Inside two joints of a robot arm, a bundle of wires passes along the joint's axis and twists as the joint turns. It must be tied close to the axis in each joint's housing, so that the twist ends there.

Needed:
- a place for a cable tie about 16 mm above a machined pad, with the bundle lying beside the axis
- bundles of 17 mm in one joint and 10.5 mm in the other; one design for both
- fixing to two M4 threads, 28 mm apart, on a line 31 mm from the axis; the pad is 40 × 12 mm
- 100 N of pull at the tie, away from the pad's side, without bending
- no edge that lets the tie slip off
- dry, slightly greasy surroundings
- 400 a year.

Two pads, one bracket: a foot, one bend and a tongue, laser cut from 3 mm S355 and zinc plated.

The tongue's face stands 9 mm from the axis. The 17 mm bundle then lies with its middle 0.5 mm off the axis, and the 10.5 mm bundle 3.8 mm off, which a loose bundle tolerates.

The tongue is 24 mm high and 12 mm wide. Eight millimetres below its tip it narrows to 8 mm over a length of 6 mm, and the tie sits in that waist and can't slide off.

The strip that joins foot and tongue is the weakest place. A pull of 100 N at 14.5 mm from its middle gives 1,450 N mm on a 12 × 3 mm section, about 80 MPa, far below what S355 bears. The foot covers the 40 × 12 mm pad and takes both screws.

CAD program (OpenSCAD, mm):

```openscad
// Cable bracket.

$fn = 96;
eps = 0.01;

clear_4 = 4.5;
sheet = 3;
bend_r = 3;

// Tongue
tongue_width = 12;
tongue_face = 9;
tongue_waist = 8;
tongue_notch = 6;
tongue_tie = 8;  // the tie lies 8 below the tip

// Bracket
height = 24;
foot = [40, 12];
foot_y = 31;
foot_r = 3;
screws = [[14, 31], [-14, 31]];

// Where the foot turns up
bend_start = tongue_face + sheet + bend_r;

function bend_arc(r, from, to) = [
    for (i = [0 : $fn / 4])
        let (a = from + (to - from) * i / ($fn / 4))
        [bend_start + r * cos(a), sheet + bend_r + r * sin(a)]
];

// The bent strip from the side: root, bend and tongue
module strip() {
    rotate([90, 0, 90])
        linear_extrude(tongue_width, center = true)
            polygon([
                [foot_y, 0],
                [foot_y, sheet],
                each bend_arc(bend_r, 270, 180),
                [tongue_face + sheet, height],
                [tongue_face, height],
                each bend_arc(bend_r + sheet, 180, 270)
            ]);
}

// A waist for the cable tie
module waist_notches() {
    for (side = [0, 1])
        mirror([side, 0, 0])
            translate([tongue_waist / 2, tongue_face - eps, height - tongue_tie - tongue_notch / 2])
                cube([tongue_width, sheet + 2 * eps, tongue_notch]);
}

module foot_plate() {
    translate([0, foot_y, 0])
        linear_extrude(sheet)
            offset(r = foot_r)
                square([foot[0] - 2 * foot_r, foot[1] - 2 * foot_r], center = true);
}

difference() {
    union() {
        foot_plate();
        strip();
    }
    waist_notches();
    for (p = screws)
        translate([p[0], p[1], -eps])
            cylinder(d = clear_4, h = sheet + 2 * eps);
}
```
